Background: this plate carries the drive of an orbital shaker and gives it weight against sway. Datum: drive axis and the plate's underside.

- Drive shaft at (0, 0) in two bearings 8 x 19 x 6, up to 245 N on each.
- Idlers at (±41, 31.5) and (0, -51), each in two bearings 8 x 16 x 5. All four cranks must run without binding.
- Bearings go in from below; retainers with M3 screws 13 mm either side hold them, set along x at the shaft and front idler, along y at the rear ones.
- A 36 mm motor stands through the plate at (62, 0) and shifts 2 mm outward; its bracket takes M3 from below at (62, ±26).
- M4 from below at (±72, 38) and (±72, -50).
- Speed sensor on top: M3 at (38.5, -28.6) and (28.6, -38.5).
- A cable loop needs x < -57, |y| < 24.
- Casing pillars, 13 mm across, at (±83, 53).
- A weight sweeps 13.7 mm above the datum.
- Mass 1.3 to 1.8 kg; 2,000 a year.

Weight and stiffness are both wanted, so the plate is mild steel, 12.7 mm thick, which leaves 1 mm under the sweeping weight. At 160 x 116 mm it weighs about 1.5 kg.

The outline, the motor slot, the cable bay and a 14 mm hole at each crank are laser-cut. The seats are then bored from the underside in one set-up, so that their centres agree and the cranks do not bind.

Each seat is as deep as its two bearings, 12 or 10 mm, so they finish flush for the retainer. Above them stays a lip of 0.7 mm at the shaft and 2.7 mm at the idlers; its 14 mm hole touches only outer rings. Seats are 0.01 mm under the bearing's size for a press fit, with a 0.3 mm lead-in.

The motor slot is 40 mm wide and open to the side. Rear corners of 22 mm radius clear the casing's pillars. Zinc plating protects the plate. It goes on before the seats are bored: 0.008 mm of zinc on their walls would narrow them by 0.016 mm, raise the press from 0.01 to 0.026 mm and pinch the bearings. The seats stay bare steel and are oiled.

CAD program (FreeCAD, mm):

```python
"""Chassis. Steel plate that doubles as ballast; each seat takes two bearings from below."""

import math
import FreeCAD as App
import Part
from FreeCAD import Vector

IDLERS = [(-41, 31.5), (41, 31.5), (0, -51)]  # they stand round the load and carry it
CRANKS = [(0, 0), *IDLERS]
BEARING_D = 16
BEARING_W = 5
LIP_D = 14
MAIN_D, MAIN_W = 19, 6
TIGHT, SEAT_LEAD_IN = 0.01, 0.3
SEAT_D = BEARING_D - TIGHT
MAIN_SEAT_D = MAIN_D - TIGHT
CHASSIS_Z, CHASSIS_T, CHASSIS_HALF_W, CHASSIS_FRONT, CHASSIS_REAR = 27, 12.7, 80, -63, 53
CHASSIS_TOP = CHASSIS_Z + CHASSIS_T
CHASSIS_SCREWS = [(s * 72, y) for y in (38, -50) for s in (-1, 1)]
RETAINER_SPAN = 26
RETAINER_WAYS = "xyyx"
WEIGHT_R = 42.5
MOTOR_X = 62
MOTOR_D = 36
BRACKET_HOLES = 52
PICKUP, PICKUP_HOLES, PICKUP_GAP = (8, 20, 6), 14, 1  # the speed sensor sees the counterweight pass
PICKUP_AT = App.Placement(Vector(0, 0, 0), App.Rotation(Vector(0, 0, 1), -45)) * App.Placement(
    Vector(WEIGHT_R + PICKUP_GAP + PICKUP[0] / 2, 0, CHASSIS_TOP), App.Rotation()
)
M3_HOLE = (0.5, 6.5, 8)


def tan(degrees):
    return math.tan(math.radians(degrees))


def pair(x, y, span, along):
    return [(x + s * span / 2, y) if along == "x" else (x, y + s * span / 2) for s in (-1, 1)]


CHASSIS_RETAINER_SCREWS = [p for c, way in zip(CRANKS, RETAINER_WAYS) for p in pair(*c, RETAINER_SPAN, way)]
PICKUP_SCREWS = [tuple(PICKUP_AT.multVec(Vector(x, y, 0)))[:2] for x, y in pair(0, 0, PICKUP_HOLES, "y")]
BRACKET_SCREWS = pair(MOTOR_X, 0, BRACKET_HOLES, "y")


def turned(outline):
    """A round piece from its (radius, z) outline."""
    points = [Vector(r, 0, z) for r, z in outline]
    face = Part.Face(Part.makePolygon(points + points[:1]))
    return face.revolve(Vector(0, 0, 0), Vector(0, 0, 1), 360)


def tapped(d, pitch, thread, drilled):
    """The room of a blind hole that runs down from z = 0; with no pitch it is only drilled."""
    core = (d - pitch) / 2
    return turned([(0, 0), (d / 2, 0), (d / 2, -thread), (core, -thread), (core, -drilled), (0, -drilled - core * tan(31))])


def seat(d, depth):
    """The room of a bearing seat that runs down from z = 0, with its lead-in."""
    return turned([(0, 0), (d / 2 + SEAT_LEAD_IN, 0), (d / 2, -SEAT_LEAD_IN), (d / 2, -depth), (0, -depth)])


def from_below(room, x, y):
    """The room turned over, so that it runs up into the plate at (x, y)."""
    return room.rotated(Vector(0, 0, 0), Vector(1, 0, 0), 180).translated(Vector(x, y, 0))


def through(d, x, y):
    return Part.makeCylinder(d / 2, CHASSIS_T + 2, Vector(x, y, -1))


def uprights(shape):
    """The edges that run through the plate's thickness."""
    return [e for e in shape.Edges if abs(e.CenterOfMass.z - CHASSIS_T / 2) < 0.1]


def chassis_blank():
    s = Part.makeBox(
        2 * CHASSIS_HALF_W, CHASSIS_REAR - CHASSIS_FRONT, CHASSIS_T, Vector(-CHASSIS_HALF_W, CHASSIS_FRONT, 0)
    )
    s = s.makeFillet(22, [e for e in uprights(s) if e.CenterOfMass.y > CHASSIS_REAR - 0.1])
    s = s.makeFillet(6, [e for e in uprights(s) if e.CenterOfMass.y < CHASSIS_FRONT + 0.1])

    # room for the block lead's loop
    loop = Part.makeBox(46, 48, CHASSIS_T, Vector(-CHASSIS_HALF_W - 23, -24, 0))
    loop = loop.makeFillet(12, uprights(loop))

    # the motor stands in this slot
    r = MOTOR_D / 2 + 2
    end = Part.Arc(Vector(MOTOR_X, r, 0), Vector(MOTOR_X - r, 0, 0), Vector(MOTOR_X, -r, 0)).toShape()
    sides = Part.makePolygon([
        Vector(MOTOR_X, -r, 0),
        Vector(MOTOR_X + 40, -r, 0),
        Vector(MOTOR_X + 40, r, 0),
        Vector(MOTOR_X, r, 0),
    ])
    slot = Part.Face(Part.Wire([end] + sides.Edges)).extrude(Vector(0, 0, CHASSIS_T))

    s = s.cut(loop).cut(slot)
    mouths = [
        e for e in uprights(s)
        if abs(e.CenterOfMass.x) > CHASSIS_HALF_W - 0.1 and abs(e.CenterOfMass.y) < 25
    ]
    s = s.makeFillet(4, mouths)
    for x, y in CRANKS:
        s = s.cut(through(LIP_D, x, y))
    return s


p = chassis_blank()
for x, y in CHASSIS_SCREWS:
    p = p.cut(through(4, x, y))  # M4
for x, y in PICKUP_SCREWS:
    p = p.cut(through(3, x, y))  # M3
for x, y in CHASSIS_RETAINER_SCREWS + BRACKET_SCREWS:
    p = p.cut(from_below(tapped(3, *M3_HOLE), x, y))
p = p.cut(from_below(seat(MAIN_SEAT_D, 2 * MAIN_W), 0, 0))
for x, y in IDLERS:
    p = p.cut(from_below(seat(SEAT_D, 2 * BEARING_W), x, y))

result = p
Part.show(result)
```
